This is the front end wall of a vane motor's chamber, and it holds the rotor's front bearing. The running face is the datum; sizes run forward.

- Housing: 37 H6 bore; a shoulder with a 31 mm opening at 3.5 mm takes the plate's rim. The stack is clamped with 2 kN.
- Bearing 8 x 22 x 7: from 3 to 10 mm. Its outer ring slides; a wave washer, 21.6 x 17.8 x 1.2 mm when pressed, pushes it forward with 30 N. Radial load is up to 275 N.
- A 10.9 mm spacer turns with the rotor through the plate.
- A 2 x 10 mm spring pin at 16.2 mm radius stands 2.8 mm into the cylinder behind and reaches a keyway in the shoulder. It takes 0.9 N m.

A steel rotor runs 0.05 mm from the face and laminate vanes slide on it, in oiled air at 12,000 rpm. Air leaking along the spacer must not pass through the bearing's grease. End by 11.5 mm. We build 1,000 a year.

With steel turning 0.05 mm away, the face may be touched, so I choose bronze CuSn12, which runs well against steel and laminate with a little oil. The piece is turned; rim and bearing pocket are cut in one chucking, so the bearing is central in the housing, and the running face is lapped.

The rim is 36.985 mm in diameter and 3.5 mm thick, and the clamping force passes through it from cylinder to shoulder. The hub, 25.5 mm outside, goes through the 31 mm opening and ends at 10 mm, flush with the bearing.

The pocket is 22.008 mm, so the outer ring can slide. Its floor leaves a 1.8 mm web behind the wave washer, with an 11 mm hole round the spacer.

Three grooves, 0.8 mm deep along the pocket, lead the leaking air past the bearing. They leave 0.95 mm of hub wall. The pin is pressed in a 2 mm through hole and carries 0.9 / 0.0162 = 56 N.

CAD program (build123d, mm):

```python
"""Front plate. The running face lies at z = 0, and forward is -Z."""

from build123d import *

PILOT = 0.015  # the rim's play in the housing, on the diameter
SEAT = 0.008  # H6 for the outer rings that slide in
BYPASSES, BYPASS_DEPTH = 3, 0.8  # grooves along a bearing's seat lead leaking air past it
MOTOR_BEARING = (8, 22, 7, 12.5)  # 608
WAVE_H = 1.2
PIN_D = 2
MOTOR_D = 37
WEB = 3
WEB_HOLE = 11
PLATE_L = WEB + MOTOR_BEARING[2]
FLANGE_D = MOTOR_D - PILOT
FLANGE_L = 3.5
FRONT_PIN_R = 16.2
PLATE_HUB_D = 25.5
FRONT_PLATE_OUT = [(PLATE_HUB_D, -PLATE_L, 0.3), (PLATE_HUB_D, -FLANGE_L), (FLANGE_D, -FLANGE_L, 0.3), (FLANGE_D, 0, 0.3)]
FRONT_PLATE_IN = [(MOTOR_BEARING[1] + SEAT, -PLATE_L, 0.3), (MOTOR_BEARING[1] + SEAT, WAVE_H - WEB),
                  (WEB_HOLE, WAVE_H - WEB), (WEB_HOLE, 0)]
FRONT_BYPASS = (MOTOR_BEARING[1], 4, -PLATE_L, 1 - WEB)


def chamfered(outline):
    """The (radius, z) corners of an outline, with its chamfers cut."""
    corners, points = [Vector(d / 2, z) for d, z, *_ in outline], []
    for i, (corner, (_, _, *size)) in enumerate(zip(corners, outline)):
        sides = corners[i - 1], corners[(i + 1) % len(corners)]
        points += [corner + (side - corner).normalized() * size[0] for side in sides] if size else [corner]
    return [(p.X, p.Y) for p in points]


def section(outside, inside=None):
    """Half section of a turned piece, ready to revolve."""
    inside = inside or [(0, outside[0][1]), (0, outside[-1][1])]
    with BuildSketch(Plane.XZ) as half:
        Polygon(*chamfered(outside + inside[::-1]), align=None)
    return half.sketch


def bypasses(seat, cutter, start, end):
    with Locations((0, 0, (start + end) / 2)), PolarLocations((seat - cutter) / 2 + BYPASS_DEPTH, BYPASSES):
        Cylinder(cutter / 2, end - start, mode=Mode.SUBTRACT)


with BuildPart() as plate:
    revolve(section(FRONT_PLATE_OUT, FRONT_PLATE_IN))
    bypasses(*FRONT_BYPASS)
    with Locations((FRONT_PIN_R, 0)):
        Hole(PIN_D / 2)

result = plate.part
```
